A delivery robot's curved door turns about a fixed upright pin, and this part carries it there. Heights are from the deck on which the pin stands. Two ball bearings, 12 × 28 × 8 mm, sit on the pin one above the other from 3 to 19 mm, and a 15.9 mm sleeve clamps their 17.1 mm inner rings from above. The door's steel plate, 4.76 mm thick with a 36.3 mm hole, lies with its underside at 13.4 mm. On it lies a gear with a 3 mm web and a 36.1 mm bore. Three M4 screws come down through both on a 46 mm circle. The drive passes up to 6 N m, and a lock bolt reaches in to 40 mm radius. 2,000 a year.

Bearings, plate and gear must share one axis, so I make a turned part with the bearing seat cut first and the rest true to it. Aluminium 6061-T6 is strong enough: each screw sees 6 / (3 × 0.023) = 87 N.

The 27.98 mm bore grips both outer rings. They go in from below against a 3 mm lip. Its 24 mm opening catches 2 mm of the upper ring, and clears the inner ring and the sleeve, which stand still.

Outside, a 36 mm spigot leaves a 4 mm wall round the bearings. It runs up to 22 mm, just past the gear's web, so it centres plate and gear and leaves the screws only to clamp them. The 56 mm flange seats the plate at 13.4 mm. It is 6 mm thick, which gives the M4 threads over eight turns, and it stays 12 mm inside the lock's bolt.

The model, in build123d:

```python
"""Door hub."""

import math
from build123d import *

def sin(degrees):
    return math.sin(math.radians(degrees))


def cos(degrees):
    return math.cos(math.radians(degrees))


def from_front(r, angle):
    """A point of the plan, so many degrees from the front toward the left."""
    return (r * sin(angle), -r * cos(angle))


def from_rear(r, angle):
    return from_front(r, 180 - angle)


RING_PRESS = 0.02  # a bearing's outer ring in its N7 seat
DECK_T = 3.04
PLATE_T = 4.76
WALL = 3
DOOR_Z1 = 886
BASE_TOP = 85
POST_L = 143
RISER_H = 78
FRAME_POST_L = 548
TOP_Z = BASE_TOP + POST_L
TOP_TOP = TOP_Z + PLATE_T
LOWER_Z = TOP_TOP + RISER_H
LOWER_TOP = LOWER_Z + DECK_T
ROOF_Z = LOWER_TOP + FRAME_POST_L
ROOF_TOP = ROOF_Z + DECK_T
CAST_FILLET = 1
DOOR_BEARING = (12, 17.1, 28, 8)
PIVOT_BASE = (15.5, 3)
CARRIER_Z = DOOR_Z1 - WALL - PLATE_T
HUB_D, HUB_FLANGE, HUB_TOP, HUB_LIP_D = 36, (56, 6), 22, 24
GEAR_SCREWS = [from_rear(23, a) for a in (0, 120, 240)]


def holes(d, points):
    with BuildSketch() as pattern:
        with Locations(*points):
            Circle(d / 2)
    return pattern.sketch


def turned(profile, roots=()):
    """Radius and height, turned about z. roots: the corners that a casting has rounded."""
    with BuildPart() as part:
        with BuildSketch(Plane.XZ) as section:
            Polygon(*profile, align=None)
            if roots:
                fillet([section.vertices().sort_by_distance(root)[0] for root in roots], CAST_FILLET)
        revolve(axis=Axis.Z)
    return part.part


BEARINGS_TOP = PIVOT_BASE[1] + 2 * DOOR_BEARING[3]
HUB_SEAT, HUB_BORE_R = CARRIER_Z - ROOF_TOP, (DOOR_BEARING[2] - RING_PRESS) / 2
HUB_LOWER = [(HUB_D / 2, PIVOT_BASE[1]), (HUB_D / 2, HUB_SEAT - HUB_FLANGE[1]), (HUB_FLANGE[0] / 2, HUB_SEAT - HUB_FLANGE[1])]
HUB_UPPER = [(HUB_D / 2 - 0.5, HUB_TOP), (HUB_D / 2, HUB_TOP - 0.5), (HUB_D / 2, HUB_SEAT), (HUB_FLANGE[0] / 2, HUB_SEAT)]
HUB_BORE = [(HUB_BORE_R + 0.5, PIVOT_BASE[1]), (HUB_BORE_R, PIVOT_BASE[1] + 0.5), (HUB_BORE_R, BEARINGS_TOP), (HUB_LIP_D / 2, BEARINGS_TOP), (HUB_LIP_D / 2, HUB_TOP)]

with BuildPart() as hub:
    add(turned(HUB_LOWER + HUB_UPPER[::-1] + HUB_BORE[::-1]))
    extrude(holes(4, GEAR_SCREWS), HUB_TOP, mode=Mode.SUBTRACT)

result = hub.part
```
